A satellite's solar wing hangs on two hinges, and a rotary drive turns them together. This part joins the hinges to the drive.
- Datum: the centre of the drive's output face; y points up.
- Drive: output 92 mm across, with a 40 mm spigot 3 mm high and four M6 threads on a 76 mm circle, at 45° to x and y. Cables come out through its middle. Peak torque 55 N·m.
- The spacecraft's wall lies only 6 mm behind the datum face, and the part sweeps over it.
- Hinges: two blocks on the outer face, each 140 mm long, centred at x = ±130. Each has two M5 threads, 40 mm either side of its centre, at y = −18.5.
- A damper with a 36 × 36 mm foot is bonded on from x = −206 to −242, centred on y = 0.
- A rope pulley of 66 mm is pinned fast to the right hinge block. It reaches from x = 207 outward, and cuts through the part's plane.
- Eight a year.

With 6 mm to the wall, no screw head may stand out behind. The hinge screws therefore come from the back with countersunk heads. Their countersinks open to 11.3 mm and are 2.9 mm deep, so the 8 mm plate keeps 5.1 mm under the cone.

The outline isn't symmetrical. On the right it ends at x = 200, flush with the hinge block and 7 mm short of the pulley. On the left it runs on to x = −246 to carry the damper's whole foot. In the middle it is 96 mm high, which covers the 92 mm output flange.

A 40.3 mm bore centres the plate on the spigot and lets the cables through. Four 6.6 mm holes take the M6 screws. At 55 N·m each carries 55 / (4 × 0.038) = 360 N, which friction under the heads holds. It is milled from 6061-T6 plate, so that bore, holes and countersinks come from one setting.

The model, in CadQuery:

```python
"""Root plate. Turns 6 mm over the wall; the screws on both faces of that gap are sunk."""

import cadquery as cq

CLEAR = {3: 3.4, 4: 4.5, 5: 5.5, 6: 6.6, 8: 9, 10: 11}  # ISO 273 medium
OUTPUT_PCD = 76
SPIGOT_D = 40
WING_PITCH = 37
HINGE_W = 140
ROOT_HALF, ROOT_T, ROOT_SCREWS = 200, 8, (-40, 40)
DAMPER_L = 36

ROOT_X = ROOT_HALF - HINGE_W / 2
ROOT_PLATE_SCREWS = [(s * ROOT_X + x, -WING_PITCH / 2) for s in (-1, 1) for x in ROOT_SCREWS]
COUNTERSINK = 11.3  # ISO 10642 M5

blank = (
    cq.Workplane("XY")
    .polyline([(-ROOT_HALF - DAMPER_L - 10, -48), (ROOT_HALF, -48), (ROOT_HALF, 22), (48, 48), (-48, 48), (-ROOT_HALF - DAMPER_L - 10, 22)])
    .close()
    .extrude(ROOT_T)
    .edges("|Z")
    .fillet(8)
)

# A pilot hole with four clearance holes round it
part = (
    blank.faces(">Z")
    .workplane(origin=(0, 0, 0))
    .hole(SPIGOT_D + 0.3)
    .polarArray(OUTPUT_PCD / 2, 45, 360, 4)
    .hole(CLEAR[6])
)

# The underside's workplane has its y axis along -Y
result = (
    part.faces("<Z")
    .workplane(origin=(0, 0, 0))
    .pushPoints([(x, -y) for x, y in ROOT_PLATE_SCREWS])
    .cskHole(CLEAR[5], COUNTERSINK, 90)
)
```
